The upper ball bearing of a stirrer needs a lid over it that also loads it lightly. Heights are from the housing's top face.

- Housing: M32 x 1 thread, 7.5 mm deep, with a 31 mm core down to 9 mm; below that a 28 mm bore. A motor sleeve comes down over its 40 mm outside.
- The bearing's outer ring (28 mm) ends at −11.5. On it lies a wave washer, 27.6 x 23 mm, which gives 40 N when held at 1.4 mm.
- Turning parts: a circlip sweeping 19.5 mm diameter up to −10.5; a shaft of 12 mm up to −8.5 and 10 mm above; a coupling of 30 mm diameter from +4.
- A V-ring on the 10 mm shaft, 4.5 mm high when fitted and 15.4 mm across its lip, needs a flat face to run on.
- Up to 800 rpm, splashes, steam at 121 °C.
- 300 a year.

Its main job is a distance: the washer must stand at 1.4 mm, whoever tightens the cover. So a flange lands on the housing's top, and a nose reaches down exactly 10.1 mm from there.

It is turned from 304, as it stays dry apart from splashes and steam. The flange is 36 mm across, inside the motor sleeve, and 1.5 mm thick, which leaves 2.5 mm to the coupling. The nose is 27.8 mm outside and enters the 28 mm bore. A 22 mm recess, 4 mm deep, takes in the shaft's 12 mm step and leaves room above the circlip.

Above the recess a 3.1 mm web closes in to 11 mm round the 10 mm shaft. Its upper face is the V-ring's track, at the bottom of a 19 mm pocket, so the fitted ring ends flush with the cover.

Two 3 mm holes, 26 mm apart, take a pin spanner; there is no height for a hexagon.

The model, in FreeCAD:

```python
"""Bearing cover. Its nose bears on the wave washer; the underside of its flange is at z = 0."""

import FreeCAD as App
import Part
from FreeCAD import Vector

THREAD_DEPTH = 6
HOUSING_TOP = 72.5
HOUSING_BORE = 22
BEARING_D = 28
BEARING_T = 8
BEARING_Z = (6, 53)
BEARING_TOP = BEARING_Z[1] + BEARING_T
WAVE_FITTED = 1.4
COVER_D, COVER_T, COVER_THREAD, COVER_BORE, COVER_PINS = 36, 1.5, 32, 11, 13
COVER_RECESS, PIN_D, V_RING_ROOM, V_RING_T = 4, 3, 19, 4.5
COVER_NOSE = BEARING_TOP + WAVE_FITTED - HOUSING_TOP


def turned(*points):
    """Revolves an outline of (diameter, z) points about the z axis."""
    corners = [Vector(d / 2, 0, z) for d, z in points]
    outline = Part.makePolygon(corners + corners[:1])
    return Part.Face(outline).revolve(Vector(0, 0, 0), Vector(0, 0, 1), 360)


cover = turned(
    # recess and nose
    (COVER_BORE, COVER_NOSE + COVER_RECESS),
    (HOUSING_BORE, COVER_NOSE + COVER_RECESS),
    (HOUSING_BORE, COVER_NOSE),
    (BEARING_D - 0.8, COVER_NOSE),
    (BEARING_D - 0.2, COVER_NOSE + 0.3),
    (BEARING_D - 0.2, -THREAD_DEPTH),
    # thread and its undercut
    (COVER_THREAD - 1.4, -THREAD_DEPTH),
    (COVER_THREAD, -THREAD_DEPTH + 0.7),
    (COVER_THREAD, -1.5),
    (COVER_THREAD - 1.4, -1.5),
    (COVER_THREAD - 1.4, 0),
    # flange
    (COVER_D, 0),
    (COVER_D, COVER_T - 0.5),
    (COVER_D - 1, COVER_T),
    # room for the V-ring
    (V_RING_ROOM, COVER_T),
    (V_RING_ROOM, COVER_T - V_RING_T),
    (COVER_BORE, COVER_T - V_RING_T),
)

for x in (-COVER_PINS, COVER_PINS):
    cover = cover.cut(Part.makeCylinder(PIN_D / 2, PIN_D, Vector(x, 0, COVER_T - PIN_D)))  # for a pin spanner

result = cover
Part.show(result)
```
